This is the soft part of a vacuum gripper for cover glass. Heights are from the relaxed sealing plane.

- Spigot from above: 8.5 mm across, with a 4.2 mm bore that brings the vacuum, under a 15 mm head whose underside is at 10 mm. Its 9.3 mm barb has a square back at 5.2 mm and tapers to a tip at 3 mm.
- A stiff closed ring, bore 12.4 mm with R0.5 edges, outside 14 mm, lies round the neck from 6 to 8 mm. It is fitted after the part is made.
- Lift 34.3 N at 60 kPa vacuum; hold 48 N square and 42 N sideways at 90 kPa; stay on the spigot to 96 N.
- Work: flat, or curved to radius 50 mm. Thin glass must stay flat, unmarked, and rise under 2 mm.
- Neighbouring cups at 36 mm pitch.
- 5 to 60 °C, alcohol wiping, a million picks.
- 20,000 a year.

Lifting 34.3 N at 60 kPa takes 572 mm², a 27 mm circle. I put the sealing land at 30 to 31.6 mm, inside a 32 mm lip, which leaves room for a lip that seals further in.

Clear TPU without plasticisers is clean on glass and can be injection moulded at this volume. Two slides form the waist for the ring.

The lip thins to about 0.36 mm at the land's outer edge, so it bends before the 1.4 to 1.6 mm body. Eight cleats with soles at 1.4 mm stop the stroke and support the glass, and air passes between them. Inside 15 mm the soles rise at 15°, so the body can bend over curved work.

The 8 mm bore squeezes the 2.2 mm neck wall by 11 % on the spigot, which seals it. A ledge at 5.5 mm catches the barb. R0.5 at ledge and waist eases the corners that carry the 96 N. Grip, pull-off and life need testing.

The part in CadQuery (millimetres):

```python
"""Cup. Lip, body, cleats, neck and collar in one moulding, relaxed."""

import math
import cadquery as cq

LIP_D = 32
LIP_EDGE_Z = 0.3
LAND_OUTER_D = 31.6  # the flat land that seals on the work
LAND_INNER_D = 30
LIP_ROOT_D = 24.6
LIP_ROOT_Z = 2.2
STEP_D = 23
STEP_Z = 3.2
BODY_TOP_D = 17.3
BODY_TOP_Z = 4.7
BLEND_R = 2.5
SHOULDER_D = 16
SHOULDER_Z = 6
WAIST_D = 12.4  # also the bore of the ring, wide enough for the folded collar to pass
WAIST_ROOT_R = 0.5  # also on both edges of the ring's bore, as its lead-in either way up
COLLAR_D = 14.5  # as moulded; the spigot swells it by about 0.4, which is not drawn
COLLAR_H = 2
COLLAR_EDGE_R = 0.1
UNDERSIDE_ANGLE = 25
NECK_BORE_D = 8  # as moulded, so drawn into the spigot; the neck seals by 11 % squeeze between spigot and ring
NECK_LEAD_IN = 0.75  # opens the mouth wider than the barb
CATCH_DROP = 0.5  # the ledge for the barb lies below the waist's root, which leaves 1.9 of wall between the two
RECESS_D = 9.5  # room for the barb under the ledge, open to the underside
RECESS_R = 0.5
STROKE = 1.4  # the height of the soles
CLEATS = 8
CLEAT_W = 2.6
CLEAT_INNER_D = 10.5
SOLE_INNER_D = 15  # the soles are flat down to here
SOLE_RISE_ANGLE = 15  # further in they rise, so that the body bends over work of radius 44 and the lip closes on it
CLEAT_DRAFT = 3
RING_H = 2


def tan(degrees):
    return math.tan(math.radians(degrees))


COLLAR_Z = SHOULDER_Z + RING_H
CUP_H = COLLAR_Z + COLLAR_H
CATCH_Z = SHOULDER_Z - CATCH_DROP
VAULT_Z = (LAND_INNER_D - RECESS_D) / 2 * tan(UNDERSIDE_ANGLE)

bore, recess = NECK_BORE_D / 2, RECESS_D / 2

# Cleats, trimmed to a cone that lies inside the wall
cleats = (
    cq.Workplane("XY")
    .workplane(offset=STROKE)
    .polarArray((CLEAT_INNER_D + LAND_INNER_D) / 4, 0, 360, CLEATS)
    .slot2D((LAND_INNER_D - CLEAT_INNER_D) / 2, CLEAT_W)
    .extrude(VAULT_Z - STROKE, taper=-CLEAT_DRAFT)
    .intersect(cq.Solid.makeCone(LAND_OUTER_D / 2, 0, LAND_OUTER_D / 2 * tan(UNDERSIDE_ANGLE)))
)

# The rise of the soles' inner ends
cleats = cleats.cut(
    cq.Solid.makeCone(SOLE_INNER_D / 2, 0, SOLE_INNER_D / 2 * tan(SOLE_RISE_ANGLE), pnt=cq.Vector(0, 0, STROKE))
)

# Wall: underside, lip, step, body, blend, shoulder, waist, collar, and the bore with its ledge and recess for the barb
wall = (
    cq.Workplane("XZ")
    .moveTo(recess, VAULT_Z)
    .lineTo(LAND_INNER_D / 2, 0)
    .lineTo(LAND_OUTER_D / 2, 0)
    .lineTo(LIP_D / 2, LIP_EDGE_Z)
    .lineTo(LIP_ROOT_D / 2, LIP_ROOT_Z)
    .lineTo(STEP_D / 2, STEP_Z)
    .lineTo(BODY_TOP_D / 2, BODY_TOP_Z)
    .radiusArc((SHOULDER_D / 2, SHOULDER_Z), BLEND_R)
    .lineTo(WAIST_D / 2, SHOULDER_Z)
    .lineTo(WAIST_D / 2, COLLAR_Z)
    .lineTo(COLLAR_D / 2, COLLAR_Z)
    .lineTo(COLLAR_D / 2, CUP_H)
    .lineTo(bore + NECK_LEAD_IN, CUP_H)
    .lineTo(bore, CUP_H - NECK_LEAD_IN)
    .lineTo(bore, CATCH_Z)
    .lineTo(recess, CATCH_Z)
    .close()
    .revolve(360, (0, 0, 0), (0, 1, 0))
)
wall = (
    wall.edges("%CIRCLE")
    .filter(lambda e: math.isclose(e.radius(), WAIST_D / 2, abs_tol=1e-5))
    .fillet(WAIST_ROOT_R)
)
wall = (
    wall.edges("%CIRCLE")
    .filter(lambda e: math.isclose(e.radius(), COLLAR_D / 2, abs_tol=1e-5))
    .fillet(COLLAR_EDGE_R)
)
wall = (
    wall.edges("%CIRCLE")
    .filter(
        lambda e: math.isclose(e.radius(), recess, abs_tol=1e-5)
        and math.isclose(e.Center().z, CATCH_Z, abs_tol=1e-5)
    )
    .fillet(RECESS_R)
)

result = wall.union(cleats)
```
